- Holds an injection needle in its lift and connects it to a steel capillary.
- Datum: needle tip, pressed into its seat; z up along the needle.
- Needle: steel tube, 0.8 mm outside, 55 mm long.
- Capillary: 1/16 inch, with a 10-32 coned fitting whose tube ends 11 mm below the port's face. No pocket of liquid may remain between tube and needle.
- Lift slider, in this position: a 12 mm bore from z 44 to 58.5, then an 8 mm hole up to its top at z 62.
- A spring, 11 mm outside, bears on the bore's end at z 58.5 and gives the needed 20 N at 10.5 mm length.
- The slider has by then run on 1.5 mm past the needle's seating. On the way up it must take the hub along.
- 400 bar; water, methanol, acetonitrile.
- 1,500 a year.

The spring sets the lower end. It needs 10.5 mm below z 58.5, so the hub has a collar whose top is at z 48. The collar is 11.93 mm across and slides in the 12 mm bore; the 7.94 mm shank slides in the 8 mm hole. Guided at both places, the needle stays upright.

The port sets the upper end. Needle and capillary should meet, so the port's floor lies at the needle's end, z 55, and its face 11 mm higher at z 66. The hub is 20 mm long.

The needle is brazed into a 0.85 mm hole over 9 mm. Pressure on that hole's area pushes with 0.57 mm² x 40 N/mm² = 23 N, about 1 N/mm² on the joint.

A groove for a 7 mm retaining clip starts at z 63.5, 1.5 mm above the slider. That is the overtravel; after it the clip lifts the hub.

All this is round about one axis, so it is turned, in 316 steel for the solvents, and passivated.

Round in round bores, though, a plain hub would turn with the capillary's nut: the spring's friction holds it with at most about 20 N x 0.15 x 5 mm = 15 N mm, and tightening the fitting for 400 bar takes hundreds. So the collar's lower face has two holes, 2 mm across, 1.5 mm deep and 8 mm between centres, for a pin spanner that holds the hub from below with one pin on each side of the needle. They are milled with flat floors, 0.5 mm below the collar's top; a drill's point, 0.6 mm long, would break through. With the clip resting on the slider, the collar's lower face lies 0.5 mm up the bore, so the spanner's pins are 2 mm long.

The part in OpenSCAD (millimetres):

```openscad
// Needle hub. Here z = 0 is its lower end, 46 mm above the needle's tip.

$fn = 96;

PORT_D = 4.83;
PORT_THREAD = 5;
PORT_CORE = 4.05;
PORT_DRILLED = 6.3;
CONE_D = 3.4;
CONE_END = 8.7;
PILOT_D = 1.65;
PORT_DEEP = 11;
HUB_L = 20;
HUB_COLLAR = 2;
HUB_GROOVE = 17.5;
HUB_BORE = 0.85;
SPANNER_D = 2;
SPANNER_DEEP = 1.5;
SPANNER_PITCH = 8;
eps = 0.01;

// Revolves [diameter, z] points about z.
module turned(profile)
    rotate_extrude()
        polygon([for (p = profile) [p[0] / 2, p[1]]]);

// 10-32 port, opening upward at z = 0.
module port()
    turned([
        [0, 1], [PORT_D, 1], [PORT_D, -PORT_THREAD],
        [PORT_CORE, -PORT_THREAD], [PORT_CORE, -PORT_DRILLED],
        [CONE_D, -PORT_DRILLED], [PILOT_D, -CONE_END],
        [PILOT_D, -PORT_DEEP], [0, -PORT_DEEP]
    ]);

difference() {
    turned([
        [0, 0], [11, 0], [11.93, 0.5], [11.93, HUB_COLLAR],
        [7.94, HUB_COLLAR], [7.94, HUB_GROOVE],
        [7, HUB_GROOVE], [7, HUB_GROOVE + 0.95],
        [7.94, HUB_GROOVE + 0.95], [7.94, HUB_L - 0.3],
        [7.3, HUB_L], [0, HUB_L]
    ]);

    translate([0, 0, HUB_L])
        port();

    translate([0, 0, -eps])
        cylinder(d = HUB_BORE, h = HUB_L - PORT_DEEP + 2 * eps);

    // Holes for a pin spanner, milled with flat floors.
    for (side = [-1, 1])
        translate([side * SPANNER_PITCH / 2, 0, -eps])
            cylinder(d = SPANNER_D, h = SPANNER_DEEP + eps);
}
```
